Please design the tube of a screw-capped freezer vial for 1 mL. Heights are from its rim.

- The cap's plug reaches 8 mm down. It is 10.7 mm across, with its last 0.4 mm chamfered to 9.5 mm. Its right-hand groove has 3 mm pitch, one start, a floor 9.6 mm across and 1.1 mm wide, and 15-degree flanks. The groove's centreline starts 1.4 mm down.
- A soft ring on the cap presses on the rim between diameters 10.7 and 12.3 mm. Ring and pressure pull the thread up with 28 N.
- The vial enters 12.7 mm holes in boxes 50 mm high; the cap takes 8.4 mm above the rim.

It stands alone, shows 0.5 to 1 mL, and gives up its last drop through an opening of 8.5 mm or more. A rack, made to suit, holds it against 100 N mm. In a 45-degree rotor its foot carries 413 N. Range: -196 to 121 °C. Yearly need: 5 million.

The tube must be clear, bear 121 °C and cost little, so it is injection moulded in medical PP.

The neck's rib has a 9.8 mm crest, which overlaps the plug by 0.45 mm a side. The bore below tapers from 9.8 to 9.55 mm, so the unscrewing core can leave. A flat rim, 11.2 to 12.3 mm across, meets the soft ring. The outside is 12.5 mm at most.

The well is a 30-degree cone, which gathers the last drop on the axis. A skirt holds its tip 1.3 mm off the bench, which also clears the gate's nub. The skirt is 1 mm thick at the foot. Less three notches it leaves about 20 mm², so 413 N gives 21 MPa. The notches open downwards, for the rack's ribs and for the mould.

Six ticks stand at the true levels of this bore. At 0.05 mm deep, they come free of the steel as the PP shrinks, once the core is out.

The part in FreeCAD (millimetres):

```python
"""Tube. z = 0 at the foot and z points up; the rim, from which the brief measures, is at z = TUBE_H."""

import FreeCAD as App
import Part
from FreeCAD import Vector
from math import pi, radians, sin, tan

EDGE, BLEND, LEAD_IN = 0.1, 0.3, 0.5
TUBE_D, TUBE_H = 12.5, 34.4  # cryovial: goes into a cryovial hole of 12.7 to 13.8
BARREL_D, BARREL_Z = 12.05, 10.3  # the barrel's taper runs on through the neck to the rim
SKIRT_D, FOOT_D, SKIRT_H = 11.8, 11.5, 10
ROOF_Z = 8.9  # top of the hollow between skirt and cone
SKIRT_BORE, FOOT_BORE = 9.3, 9.5  # the feet carry the vial in a centrifuge
NOTCHES, NOTCH_AT = 3, -86
NOTCH_W, NOTCH_TOP_W, NOTCH_H, NOTCH_R = 4.2, 2.3, 3, 0.5
CONE_D, CONE_ANGLE, TIP_Z, TIP_R = 7.9, 15, 1.3, 1.9
NUB_D, NUB_H = 0.8, 0.5  # the gate
WALL = 1  # of the cone
THROAT_Z, FUNNEL_Z, BORE_LOW_Z = 9.4, 10.6, 11.4  # the funnel's two corners, and the end of its blend
BORE_D, BORE_LOW_D = 9.8, 9.55
BORE_Z, NECK_Z = 25.5, 26.5  # between these the bore opens out into the neck
BORE_SLOPE = (BORE_D - BORE_LOW_D) / 2 / (BORE_Z - BORE_LOW_Z)
MARKS_UL = range(500, 1001, 100)  # ticks stand at the true levels in a bore that the core can leave
TICK_DEPTH, TICK_R = 0.05, 0.2
TICK_END, TICK_LONG, TICK_SHORT = -73, 22, 17  # degrees round the barrel
MOUTH_D, NECK_BORE, NECK_LOW_BORE = 11.2, 11, 10.85
PITCH, FLANK = 3, 15
RIB_D = BORE_D  # crest of the rib in the neck: no steel under it is wider, so the core unscrews freely
GROOVE_D, GROOVE_W = 9.6, 1.1  # floor of the groove in the plug
BACKLASH = 0.3
RIB_W = GROOVE_W + (RIB_D - GROOVE_D) * tan(radians(FLANK)) - BACKLASH
START_DROP, START_AT = 1.9, 180  # the thread starts so far under the rim, at this angle
RIB_TURNS, RUN_IN_R = 2.5, 4  # the rib rises along this radius and runs out into the barrel's wall

ORIGIN, Z_AXIS = Vector(0, 0, 0), Vector(0, 0, 1)


def outline(points, blends):
    """A face with its corners at points; blends gives the radius at a point's index."""
    corners = []
    for index, point in enumerate(points):
        if index in blends:
            radius = blends[index]
            back = (points[index - 1] - point).normalize()
            ahead = (points[(index + 1) % len(points)] - point).normalize()
            half = back.getAngle(ahead) / 2
            inward = (back + ahead).normalize()
            corners.append((point + back * (radius / tan(half)),
                            point + inward * (radius / sin(half) - radius),
                            point + ahead * (radius / tan(half))))
        else:
            corners.append((point,))
    edges = []
    for corner, following in zip(corners, corners[1:] + corners[:1]):
        if len(corner) == 3:
            edges.append(Part.Arc(*corner).toShape())
        edges.append(Part.makeLine(corner[-1], following[0]))
    return Part.Face(Part.Wire(edges))


def revolved(points, blends=None):
    """A solid of revolution through (r, z) points; blends gives the radius at a point's index."""
    return outline([Vector(r, 0, z) for r, z in points], blends or {}).revolve(ORIGIN, Z_AXIS, 360)


def thread(minor_d, width, top, angle, turns):
    """A trapezoid that widens outward from minor_d, winding down from top at angle."""
    r, depth = minor_d / 2, (NECK_BORE - minor_d) / 2 + EDGE
    base = width + 2 * depth * tan(radians(FLANK))
    profile = Part.makePolygon([Vector(r, 0, width / 2), Vector(r, 0, -width / 2),
                                Vector(r + depth, 0, -base / 2), Vector(r + depth, 0, base / 2),
                                Vector(r, 0, width / 2)])
    helix = Part.Wire(Part.makeHelix(PITCH, turns * PITCH, r).Edges)
    winding = helix.makePipeShell([profile], True, True)
    return winding.rotated(ORIGIN, Z_AXIS, angle - turns * 360).translated(Vector(0, 0, top - turns * PITCH))


def cone_r(z):
    """Outside radius of the cone at height z."""
    return CONE_D / 2 - (ROOF_Z - z) * tan(radians(CONE_ANGLE))


def bore_r(z):
    """Radius of the barrel's bore at height z."""
    return BORE_LOW_D / 2 + (z - BORE_LOW_Z) * BORE_SLOPE


def room(upper):
    """Funnel, cone and round floor, carried on upward through the upper (r, z) points."""
    floor = TIP_Z + WALL
    return revolved([(0, floor), (cone_r(floor) - WALL, floor), (cone_r(THROAT_Z) - WALL, THROAT_Z),
                     (bore_r(FUNNEL_Z), FUNNEL_Z)] + upper,
                    {1: TIP_R - WALL, 2: WALL, 3: WALL})


def well():
    """The room under the barrel's bore: funnel, cone and round floor."""
    return room([(BORE_LOW_D / 2, BORE_LOW_Z), (0, BORE_LOW_Z)])


def bore():
    """The whole room: well, barrel, neck and mouth."""
    return room([(BORE_D / 2, BORE_Z), (NECK_LOW_BORE / 2, NECK_Z),
                 (NECK_BORE / 2, TUBE_H - LEAD_IN), (MOUTH_D / 2, TUBE_H), (0, TUBE_H)])


def level(microlitres):
    """Height at which this volume stands in the tapered bore."""
    r = BORE_LOW_D / 2
    return BORE_LOW_Z + ((r ** 3 + 3 * BORE_SLOPE * (microlitres - well().Volume) / pi) ** (1 / 3) - r) / BORE_SLOPE


def rib():
    """The neck's thread, with a ramp at its start; the seal draws the plug up against its lower flank."""
    top = TUBE_H - START_DROP - BACKLASH / 2
    # The ramp's cylinder stands between the first turn and the second
    run_in = Part.makeCylinder(RUN_IN_R, TUBE_H, Vector((NECK_BORE + EDGE) / 2 - RUN_IN_R, 0, top - PITCH / 2))
    return thread(RIB_D, RIB_W, top, START_AT, RIB_TURNS).cut(run_in.rotated(ORIGIN, Z_AXIS, START_AT))


# Skirt, barrel and neck
tube = revolved([(0, 0), (FOOT_D / 2, 0), (SKIRT_D / 2, SKIRT_H), (BARREL_D / 2, BARREL_Z),
                 (TUBE_D / 2, TUBE_H - EDGE), (TUBE_D / 2 - EDGE, TUBE_H), (0, TUBE_H)])
# Hollow between skirt and cone, with the nub on the tip
tube = tube.cut(revolved([(0, 0), (FOOT_BORE / 2, 0), (SKIRT_BORE / 2, ROOF_Z), (CONE_D / 2, ROOF_Z),
                          (cone_r(TIP_Z), TIP_Z), (NUB_D / 2, TIP_Z), (NUB_D / 2, TIP_Z - NUB_H), (0, TIP_Z - NUB_H)],
                         {2: BLEND, 3: BLEND, 4: TIP_R, 6: BLEND}))
# Well, bore and threaded neck
tube = tube.cut(bore())
tube = tube.fuse(rib())
# Notches for the ribs of a locking rack
notch = outline([Vector(CONE_D / 2, -NOTCH_W / 2, 0), Vector(CONE_D / 2, NOTCH_W / 2, 0),
                 Vector(CONE_D / 2, NOTCH_TOP_W / 2, NOTCH_H), Vector(CONE_D / 2, -NOTCH_TOP_W / 2, NOTCH_H)],
                {2: NOTCH_R, 3: NOTCH_R}).extrude(Vector((TUBE_D - CONE_D) / 2, 0, 0))
for k in range(NOTCHES):
    tube = tube.cut(notch.rotated(ORIGIN, Z_AXIS, NOTCH_AT + k * 360 / NOTCHES))
# Scale, 0.5 to 1 mL
for mark in MARKS_UL:
    z, span = level(mark), TICK_SHORT if mark % 500 else TICK_LONG
    d = BARREL_D + (TUBE_D - BARREL_D) * (z - BARREL_Z) / (TUBE_H - EDGE - BARREL_Z)
    circle = Part.makeCircle(TICK_R, Vector(d / 2 + TICK_R - TICK_DEPTH, 0, z), Vector(0, 1, 0))
    tick = Part.Face(Part.Wire(circle)).revolve(ORIGIN, Z_AXIS, span)
    tube = tube.cut(tick.rotated(ORIGIN, Z_AXIS, TICK_END - span))

result = tube
Part.show(result)
```
